Air, bus and supply lines of a robot's tool start at a socket holder beside the frame and must be led forward past the rocking spring cylinder. On the frame a vertical pad offers four M8 threads, at (−44, 32), (11, 32), (−12, −28) and (43, −28) from its middle, x forward and z up; the socket holder wants two M6 screws at (−128, 225) and (−90, 225), and a clamp for the lines two M6 screws at x = 350, 44 mm apart about z = 213. Between them stands a bearing block, x = −106 to 58 and z = 50 to 163, whose face is only 5 mm behind the pad's plane. A snagged line may pull sideways with 200 N at the clamp, and the yearly number is 1,500.

All the fixing points lie almost in one plane, so a single flat plate can join them. I cut it from 6 mm S235 and powder-coat it. One branch rises to the socket holder, and a long arm runs forward to the clamp.

A plate straight up from the pad would pass the bearing block with only 5 mm to spare. Two opposite bends of 15° just above the pad set the upper part 7.8 mm outward, so above the bends the gap is about 13 mm.

The arm is about 46 mm high where it leaves the broad part, 184 mm from the clamp. A sideways pull of 200 N gives 37 Nm there, and twists the arm too because the clamp sits about 100 mm higher. Together that is about 150 N/mm², within the steel's 235. The same 6 mm give the M6 threads six turns, so clamp and socket holder need no nuts. The frame screws pass through 9 mm holes.

The model, in build123d:

```python
"""Line bracket. x points forward, y up and z out from the frame; the middle of the frame's pad is at (-356, 470, 0)."""

from collections import namedtuple
from math import acos, atan2, cos, degrees, radians, sin, tan
from build123d import *

X, Y, Z = Vector(1, 0, 0), Vector(0, 1, 0), Vector(0, 0, 1)
CUTTER_R = 10  # corners of milled pads
PITCH = {3: 0.5, 4: 0.7, 5: 0.8, 6: 1, 8: 1.25, 10: 1.5, 12: 1.75, 16: 2, 20: 2.5, 24: 3}
CLEAR = {3: 3.4, 4: 4.5, 5: 5.5, 6: 6.6, 8: 9, 10: 11, 12: 13.5, 16: 17.5, 24: 28}
Seat = namedtuple("Seat", "name at way d high inner cored lead fine", defaults=(0, False, 0, False))
Pad = namedtuple("Pad", "name at way wide long high")
Slot = namedtuple("Slot", "name at way wide long high")  # with round ends
Bevel = namedtuple("Bevel", "name start end way thick side")  # a corner cut off through the work, to the right (1) or left of a line at half its thickness
Holes = namedtuple("Holes", "name points way d depth kind pitch", defaults=("drill", None))
Sheet = namedtuple("Sheet", "t corners holes bends windows", defaults=((), (), ()))


def polar(r, angle):
    return r * cos(radians(angle)), r * sin(radians(angle))


def facing(at, way):
    """The plane at a point whose normal is way."""
    return Plane(at, x_dir=Y if abs(way.X) > 0.9 else X, z_dir=way)


def on(at, way, turn=0):
    return facing(at, way).location * Rot(0, 0, turn)


def oblong(x0, x1, y0, y1, r=0):
    return [(x0, y0, r), (x1, y0, r), (x1, y1, r), (x0, y1, r)]


def chain(arcs):
    """A face bounded by arcs (start, middle, end) or single points, joined by straight lines."""
    edges = []
    for arc, after in zip(arcs, arcs[1:] + arcs[:1]):
        if len(arc) == 3:
            edges.append(Edge.make_three_point_arc(*arc))
        if (after[0] - arc[-1]).length > 1e-6:
            edges.append(Edge.make_line(arc[-1], after[0]))
    return Face(Wire(edges))


def outline(corners):
    """A polygon whose corners (x, y, radius) may be rounded."""
    points, arcs = [Vector(c[0], c[1]) for c in corners], []
    for k, (p, corner) in enumerate(zip(points, corners)):
        r = corner[2] if len(corner) > 2 else 0
        if not r:
            arcs.append((p,))
            continue
        a, b = (points[k - 1] - p).normalized(), (points[(k + 1) % len(points)] - p).normalized()
        half = acos(a.dot(b)) / 2
        arcs.append((p + a * r / tan(half), p + (a + b).normalized() * (r / sin(half) - r), p + b * r / tan(half)))
    return chain(arcs)


def belt(*circles, inset=0):
    """The outline that runs anticlockwise round circles (x, y, radius); a negative radius is a hollow."""
    circles = [(Vector(x, y), r - inset) for x, y, r in circles]
    normals = []
    for (p, r), (q, s) in zip(circles, circles[1:] + circles[:1]):
        normals.append(degrees(atan2((q - p).Y, (q - p).X) - acos((r - s) / (q - p).length)))
    arcs = []
    for k, (p, r) in enumerate(circles):
        sweep = (normals[k] - normals[k - 1]) % 360 - (360 if r < 0 else 0)
        arcs.append(tuple(p + Vector(polar(r, normals[k - 1] + sweep * f)) for f in (0, 0.5, 1)))
    return chain(arcs)


def level(way, height):
    """The sketch plane across X (y, z), Y (x, z) or Z (x, y)."""
    return Plane.YZ.offset(height) if way == X else Plane.XZ.offset(-height) if way == Y else Plane.XY.offset(height)


def slab(face, way, start, end, draft=0, edge=0, heel=0):
    """An extrusion from start to end, drafted toward its end; edge and heel round its end and its start."""
    face = level(way, start) * face
    solid = extrude(face, abs(end - start), dir=way * (end - start), mode=Mode.PRIVATE).solid()
    if draft:
        walls = [f for f in solid.faces() if abs(f.normal_at().dot(way)) < 0.5]
        solid = solid.draft(walls, Plane(way * start, z_dir=way * (end - start)), draft)
    for height, r in ((end, edge), (start, heel)):
        if r:
            solid = solid.fillet(r, [e for e in solid.edges() if abs(e.center().dot(way) - height) < 1e-3])
    return solid


def block(x0, x1, y0, y1, z0, z1, r=0):
    return slab(outline(oblong(x0, x1, y0, y1, r)), Z, z0, z1)


def turned(profile, at=(0, 0, 0), way=Z):
    """A body of revolution from corners (radius, height, fillet)."""
    return on(at, way) * Solid.revolve(Plane.XZ * outline(profile), 360, Axis.Z)


def take(*solids):
    if solids:
        add(solids, mode=Mode.SUBTRACT)


def drilling(holes):
    """The drill's diameter, and how deep that diameter goes."""
    if holes.kind == "tap":
        pitch = holes.pitch or PITCH[holes.d]
        return round(holes.d - pitch + 0.01, 1), holes.depth + 2 * pitch
    return holes.d - 0.2 * (holes.kind == "ream"), holes.depth


def cutters(feature):
    """The solids that a machined feature takes away."""
    f = feature
    if isinstance(f, Pad):
        return [on(f.at, f.way) * block(-f.wide / 2, f.wide / 2, -f.long / 2, f.long / 2, 0, f.high, CUTTER_R)]
    if isinstance(f, Slot):
        return [on(f.at, f.way) * slab(belt(*((0, s * (f.long - f.wide) / 2, f.wide / 2) for s in (-1, 1))), Z, 0, f.high)]
    if isinstance(f, Bevel):
        run = Vector(f.end) - Vector(f.start)
        return [Plane(f.start, x_dir=run, z_dir=f.way * f.side) * block(0, run.length, -run.length, 0, -f.thick, f.thick)]
    if isinstance(f, Seat):
        mouth = [(f.d / 2, f.high - f.lead), (f.d / 2 + f.lead, f.high)] if f.lead else [(f.d / 2, f.high)]
        return [turned([(f.inner / 2, 0), (f.d / 2, 0), *mouth, (f.inner / 2, f.high)], f.at, f.way)]
    d, deep = drilling(f)
    point = 0 if f.kind == "flat" else d / 2 * tan(radians(31 if f.name in ("tooling", "drain way") or f.kind == "ream" else 20))
    pilot = [(d / 2, -deep), (d / 2, -f.depth)] if f.kind == "tap" else []
    hole = turned([(0, -deep - point), *pilot, (f.d / 2, -f.depth), (f.d / 2, 0), (0, 0)])
    return [on(p, f.way) * hole for p in f.points]


def machine(*features):
    for pad in (f for f in features if isinstance(f, Pad)):
        take(*cutters(pad))
    for kind in (Slot, Bevel, Seat, Holes):
        take(*(solid for f in features if isinstance(f, kind) for solid in cutters(f)))


def bend_zone(sheet, angle):
    """Inner radius, k factor and allowance of a bend."""
    r, k = 1.5 * sheet.t, 0.43
    return r, k, radians(abs(angle)) * (r + k * sheet.t)


def blank(sheet):
    """The flat pattern."""
    holes = [Wire.make_circle(d / 2, Plane((x, y, 0))) for x, y, d in sheet.holes]
    return Face(outline(sheet.corners).outer_wire(), holes + [outline(w).outer_wire() for w in sheet.windows])


def after_bends(sheet, count):
    """Where the flat pattern lies beyond so many bends (y at which it starts, angle)."""
    place = Location()
    for y, angle in sheet.bends[:count]:
        r, _, allowance = bend_zone(sheet, angle)
        z = sheet.t + r if angle > 0 else -r
        place = place * Pos(0, y, z) * Rot(angle, 0, 0) * Pos(0, -y - allowance, -z)
    return place


def folded(sheet):
    """A laser-cut sheet, bent along lines parallel to x."""
    flat, start, far = slab(blank(sheet), Z, 0, sheet.t), -2000, 2000
    with BuildPart() as piece:
        for k, (y, angle) in enumerate([*sheet.bends, (far, 0)]):
            leg = (flat & block(-far, far, start, y, -1, sheet.t + 1)).solid()
            add(after_bends(sheet, k) * leg)
            if angle:
                r, _, allowance = bend_zone(sheet, angle)
                hinge = Axis((0, y, sheet.t + r if angle > 0 else -r), X * angle)
                add(after_bends(sheet, k) * Solid.revolve(leg.faces().sort_by(Axis.Y)[-1], abs(angle), hinge))
                start = y + allowance
    return piece.part


CLAMP_SPAN = 44  # between the screws of a cable clamp
BRACKET_Y = -406
BRACKET_HOLES = Holes("line bracket", [(x + dx, BRACKET_Y, z) for x, z in ((-400, 502), (-368, 442)) for dx in (0, 55)], -Y, 8, 16, "tap")
LINE_CLAMP_AT, LINE_PLATE_SCREWS = (-6, 684), [(-484, 696), (-446, 696)]
LINE_BRACKET = Sheet(
    6,
    [(-455, 422, 8), (-275, 422, 8), (-190, 496, 8), (-190, 562, 6), (4, 562, 12), (12, 722, 6), (-24, 722, 6), (-28, 606, 16), (-328, 610, 16)]
    + [(-392, 672, 10), (-396, 714, 8), (-502, 710, 8), (-496, 640, 10), (-472, 552, 10), (-472, 506, 10)],
    [(x, z, CLEAR[8]) for x, _, z in BRACKET_HOLES.points],
    [(520, 15), (550, -15)],
)
LINE_BRACKET_THREADS = [(LINE_CLAMP_AT[0], LINE_CLAMP_AT[1] + s * CLAMP_SPAN / 2) for s in (-1, 1)] + LINE_PLATE_SCREWS
LINE_BRACKET_SPARES = [(-346, 586), (-209, 586)]


def sheet_threads(sheet, points, m, bends=None):
    """Tapped holes in the leg beyond so many bends."""
    leg = Plane(after_bends(sheet, bends))
    return Holes("threads", [leg.from_local_coords((x, y, sheet.t)) for x, y in points], leg.z_dir, m, sheet.t + 3 * PITCH[m], "tap")


LINE_BRACKET_TAPS = [sheet_threads(LINE_BRACKET, LINE_BRACKET_THREADS, 6), sheet_threads(LINE_BRACKET, LINE_BRACKET_SPARES, 6)]
skin = folded(LINE_BRACKET)
rooms = []
features = LINE_BRACKET_TAPS

with BuildPart() as casting:
    add(skin)
    take(*rooms)
    machine(*features)

result = casting.part
```
